- A short arm with a small lidar stands out from a 3 mm plastic cover on a mobile charger. This part lies inside the cover, behind the arm, and keeps a push on the arm from tearing the wall.
- Two 4.2 mm screws with 8 mm heads go from inside through the wall into the arm. They lie 54 apart on a level line.
- Midway between them a 4 mm cable passes a 12 mm hole in the wall. It must not rub on a hard edge.
- Load: 100 N at the arm's tip, 120 from the wall, makes 12 N m. The arm's foot is 30 high, so an upward or downward push pulls the screws with 12 / 0.015 = 800 N together.
- The wall is flat for 45 to each side of the cable hole.
- Inside a closed cabinet, with damp air. 400 a year.

The plastic wall is the weak member. Under the bare screw heads, each 400 N would press on a ring 8 mm across. A steel plate passes that pull to a much larger area.

It is laser-cut from 2 mm galvanised sheet, flat, with no bend and no later coat; the zinc is enough inside a cabinet.

- 76 wide stays within the flat part of the wall.
- 150 high is five times the height of the arm's foot. The worst moment is the up-and-down one, so the plate is long in that direction.
- Corners of 10 mm radius do not dig into the plastic.
- Two 4.5 mm holes, 54 apart, take the screws.
- The middle hole is 32 mm, 10 larger all round than the hole in the wall, so the cable bears on plastic only. Almost 9 mm of steel remains between it and each screw hole.

The part in CadQuery (millimetres):

```python
"""Arm backing. Spreads a lidar arm's load over the inside of the cover."""

import cadquery as cq

PLATE = 2

ARM_SCREWS = [(-27, 0), (27, 0)]

plate = (
    cq.Workplane("XY")
    .rect(76, 150)
    .extrude(PLATE)
    .edges("|Z")
    .fillet(10)
)
plate = plate.cut(cq.Workplane("XY").pushPoints(ARM_SCREWS).circle(4.5 / 2).extrude(PLATE))
plate = plate.cut(cq.Workplane("XY").circle(32 / 2).extrude(PLATE))  # the cable bears on the plastic only

result = plate
```
